Where a robotic mower's cutter tube, 70 mm across, slides up and down through the body's floor, a soft foam ring wipes it, and this part presses that ring against the floor from below, evenly and for good, in wet clippings. About the tube's axis the foam is 68.8 mm inside, 108 mm outside and 3 mm thick, to be squeezed to 2 mm; four hard stops, 2 mm high, stand in it on a circle of 95 mm, each with a hole for a 4.2 mm screw, and two of those screws also hold a clamp collar under this part. A pad on the floor begins 58 mm from the axis, and the yearly need is 1,500.

The stops already set the squeeze, so the part only has to stay flat between four screws 67 mm apart. A plain ring does that, and I laser-cut it from 2 mm 304 stainless, since wet grass lies against it all season and 1,500 a year don't pay for a die. Tumbling takes off the burrs that could score the tube.

The outside is 108 mm, the same as the foam, so all the foam is pressed and the ring stays 4 mm clear of the pad. The bore is 71.5 mm. That leaves 0.75 mm round the tube, enough never to touch it, while the foam is backed almost to its wiping edge.

The four holes are 4.8 mm for the 4.2 mm screws. They lie over the stops, so the screws, and the collar on two of them, clamp metal against hard plastic and can't crush the foam further.

CAD program (FreeCAD, mm):

```python
"""Floor plate."""

import math
import FreeCAD as App
import Part
from FreeCAD import Vector

TUBE_D = 70
FLOOR_PLATE_D = 108
FLOOR_PLATE_T = 2
FLOOR_SCREW_R = 47.5


def polar(r, angle):
    return r * math.cos(math.radians(angle)), r * math.sin(math.radians(angle))


def circle_of(r, count=4, start=45):
    return [polar(r, start + 360 * k / count) for k in range(count)]


outside = FLOOR_PLATE_D
bore = TUBE_D + 1.5
thickness = FLOOR_PLATE_T
holes = circle_of(FLOOR_SCREW_R)
hole_d = 4.8

ring = Part.makeCylinder(outside / 2, thickness)
cutters = [Part.makeCylinder(bore / 2, thickness + 2, Vector(0, 0, -1))]
for x, y in holes:
    cutters.append(Part.makeCylinder(hole_d / 2, thickness + 2, Vector(x, y, -1)))
ring = ring.cut(cutters)

result = ring
Part.show(result)
```
